- Job: the single frame of a small tracked robot. It holds two gearmotors and two idlers, and carries boards and a battery on top.
- Datum: midway between the four axles; x across, y along, z up. Axles at y = ±55.75, z = 0.
- Gearmotors bear on inner faces at x = ±39, on the axles at (+x, −y) and (−x, +y). Each has a 7 mm boss on the axle, a 4 mm peg 11 mm toward the middle, and two M3 screws 20.6 mm toward the middle, 17.5 mm apart in height.
- Another motor must fit there too: 25 mm across, 7 mm boss, two M3 screws 17 mm apart.
- Idlers on the other two axles: M4 screw, adjustable 1.4 mm each way along y.
- Room: |x| below 42; beyond the axles, within 26 mm of them; nothing below z = −21.
- Loads: 30 N on top; at each wheel (x = ±54) 8.5 N up, up to 38 N along y, and 6.8 N sideways at the floor, z = −36.5.
- Varied boards, and a plug 3.14 mm thick, must pass or fix without drilling.
- 2,000 a year; dry, dusty.

All four axles must stay in line, so I make top and side walls from one piece. At 2,000 a year, laser cutting and a press brake do this without a dedicated tool. 5052-H32 bends well at 1.5 mm with a 1.5 mm inside radius, and reliefs at the flange roots keep the bends from tearing.

Four flanges, 39 mm long, reach from 19.5 mm above the axles to 16.5 mm below. That leaves 5.5 mm over a 25 mm motor for wiring. The drive flanges have an 8 mm hole for either boss and both screw patterns. The idler flanges have a slot 4.2 mm wide and 7 mm long.

A drive flange is weakest at axle height, where holes leave 23.5 mm. The wheel loads give 370 N mm there, or 42 MPa, and the 38 N pull twists an idler flange with about 26 MPa of shear, both far below yield.

Twelve slots 4 mm wide take M3 posts at many spacings and let the plug through.

The model, in CadQuery:

```python
"""Deck. Its origin is the middle of the underside."""

import cadquery as cq

WHEELBASE = 111.5  # four and a half links, less a little slack
SHEET = 1.5
BEND_R = 1.5
DECK_L = 137
FLANGE_X = 39  # inner face of the flanges
FLANGE_L, FLANGE_R = 39, 4
RELIEF_W = 1.5  # a relief at the root of each flange
DECK_RISE, FLANGE_DROP = 19.5, 16.5  # top of the deck above the axles, edge of the flanges below them
SLOT_W = 4
LONG_SLOT_L, LONG_SLOT_X, LONG_SLOT_Y = 31, 27.5, 40
CROSS_SLOTS = [(0, 33.5, 39.5), (1.7, 42.5, 28), (1.7, 51.5, 20), (1.7, 60.5, 12)]  # x, y at both ends, length
POST_D, POST_X, POST_YS = 4, 29, (-60.5, -19.5, 60.5)  # for standoffs
BOARD_D, BOARD_HOLES = 3, [(27.5, -7.5), (-19.5, -7.5), (9.5, 0), (-9.5, 0)]  # for the user's controller
M3_CLEAR, M4_CLEAR, M4_CLOSE = 3.4, 4.5, 4.2
IDLER_TRAVEL = 2.8  # the idler's hole is a short slot under its spacer and nut, to set the track's slack
BOSS_HOLE, ROUND_MOTOR_PITCH = 8, 17  # the face of a 25 mm gearmotor fits here too
MOUNT_X = 20.6
MOUNT_PITCH = 17.5
MODULE = 0.4
PIN_TEETH, SHAFT_TEETH = (10, 42), (13, 45)  # teeth of the gears inside the gearmotor; with MODULE they set its peg's distance from the axle, 11
NEAR, FAR = -1, 1
AXLE_Y = WHEELBASE / 2
BEND_X = FLANGE_X - BEND_R  # where the bends begin
WAIST_L = DECK_L - 2 * FLANGE_L  # between the flanges
GEAR_X = MODULE * (PIN_TEETH[0] + SHAFT_TEETH[1]) / 2


def deck_openings():
    """Slots (x, y, length, angle) and holes (x, y, diameter) in the top of the deck."""
    slots = [(x, end * y, length, 0) for end in (-1, 1) for x, y, length in CROSS_SLOTS]
    slots += [(side * LONG_SLOT_X, end * LONG_SLOT_Y, LONG_SLOT_L, 90) for side in (-1, 1) for end in (-1, 1)]
    holes = [(side * POST_X, y, POST_D) for side in (-1, 1) for y in POST_YS] + [(x, y, BOARD_D) for x, y in BOARD_HOLES]
    return slots, holes


def flange_holes():
    """Holes (y, height above the axles, diameter) in the two flanges of the far side; the near side is this turned half round."""
    holes = [(-AXLE_Y, 0, BOSS_HOLE), (MOUNT_X - AXLE_Y, 0, BOARD_D)]
    holes += [(-AXLE_Y, up * ROUND_MOTOR_PITCH / 2, M3_CLEAR) for up in (-1, 1)]
    for end in (-1, 1):
        holes += [(end * (AXLE_Y - GEAR_X), 0, M4_CLEAR)]
        holes += [(end * (AXLE_Y - MOUNT_X), up * MOUNT_PITCH / 2, M3_CLEAR) for up in (-1, 1)]
    return holes


axle = SHEET - DECK_RISE
slots, holes = deck_openings()

# The two ends, each bent down into a pair of flanges
ends = (
    cq.Workplane("XZ", origin=(0, DECK_L / 2, 0))
    .moveTo(0, SHEET)
    .lineTo(BEND_X, SHEET)
    .tangentArcPoint((BEND_R + SHEET, -BEND_R - SHEET))
    .lineTo(FLANGE_X + SHEET, axle - FLANGE_DROP)
    .lineTo(FLANGE_X, axle - FLANGE_DROP)
    .lineTo(FLANGE_X, -BEND_R)
    .tangentArcPoint((-BEND_R, BEND_R))
    .lineTo(0, 0)
    .close()
    .extrude(FLANGE_L)
    .edges("|X and <Z")
    .fillet(FLANGE_R)
    .mirror("YZ", union=True)
    .mirror("XZ", union=True)
)

# The flat waist between them, with the reliefs in its corners
waist_y = WAIST_L / 2
relief_y = waist_y - RELIEF_W / 2
waist = (
    cq.Workplane("XY")
    .moveTo(FLANGE_X, 0)
    .lineTo(FLANGE_X, waist_y - RELIEF_W)
    .lineTo(BEND_X, waist_y - RELIEF_W)
    .threePointArc((BEND_X - RELIEF_W / 2, relief_y), (BEND_X, waist_y))
    .lineTo(-BEND_X, waist_y)
    .threePointArc((-BEND_X + RELIEF_W / 2, relief_y), (-BEND_X, waist_y - RELIEF_W))
    .lineTo(-FLANGE_X, waist_y - RELIEF_W)
    .lineTo(-FLANGE_X, 0)
    .mirrorX()
    .extrude(SHEET)
)
deck = ends.union(waist)

for x, y, length, angle in slots:
    deck = deck.cut(cq.Workplane("XY").center(x, y).slot2D(length, SLOT_W, angle).extrude(SHEET))
for x, y, d in holes:
    deck = deck.cut(cq.Workplane("XY").center(x, y).circle(d / 2).extrude(SHEET))

for side in (NEAR, FAR):
    wall = cq.Plane(origin=(side * FLANGE_X, 0, 0), xDir=(0, side, 0), normal=(side, 0, 0))
    for y, z, d in flange_holes():
        deck = deck.cut(cq.Workplane(wall).center(y, axle + z).circle(d / 2).extrude(SHEET))
    deck = deck.cut(
        cq.Workplane(wall).center(AXLE_Y, axle).slot2D(IDLER_TRAVEL + M4_CLOSE, M4_CLOSE).extrude(SHEET)
    )

result = deck
```
